- End eye of a 90 mm hydraulic cylinder. The same part goes on the barrel's flat end cap, 105 mm across, and on the end of the 45 mm rod.
- A bronze bush is pressed in: 60 mm outside, 50 mm long, for a 50 mm pin.
- It swings in a fork with a 52 mm gap.
- Greatest push 191 kN, greatest pull 143 kN, both along the cylinder.
- The joint to cap or rod is a weld, and the bush's seat must be true after it.
- Dirt and water get everywhere; grease comes through the pin.
- 1,320 a year.

One eye for both ends keeps it to a single part at 1,320 a year, so it has to suit a wide cap and a narrow rod. A turned ring with one milled flat does that.

The ring is S355, 94 mm outside and 50 mm wide, which leaves 1 mm to each side of the fork. The wall round the 60 mm seat is 17 mm thick. In pull the two walls carry 143 kN / (2 × 17 × 50) = 84 MPa.

The flat lies 40 mm from the pin's centre, so 10 mm of steel remain behind the bush. It is 49 mm long and 50 wide, so the 45 mm rod lands on it whole. Its 1,590 mm² take the greatest push with 120 MPa.

The seat is bored after welding, because the heat draws it. Chamfers of 1 mm lead the bush in.

The part in CadQuery (millimetres):

```python
"""Small eye."""

import cadquery as cq

LINK_PIN_D = 50
EDGE = 1
BUSH_WALL = 5
EYE = 47
FLAT = 40
WIDTH = 50


def seat(d):
    """The bore for the bush of a pin."""
    return d + 2 * BUSH_WALL


boss = (
    cq.Workplane("XY", origin=(0, 0, -WIDTH / 2))
    .circle(EYE)
    .circle(seat(LINK_PIN_D) / 2)
    .extrude(WIDTH)
    .edges("%CIRCLE")
    .chamfer(EDGE)
)
flat = cq.Workplane("XY", origin=(FLAT, 0, 0)).box(
    EYE + 1 - FLAT, 2 * EYE, 2 * WIDTH, centered=(False, True, True)
)

result = boss.cut(flat)
```
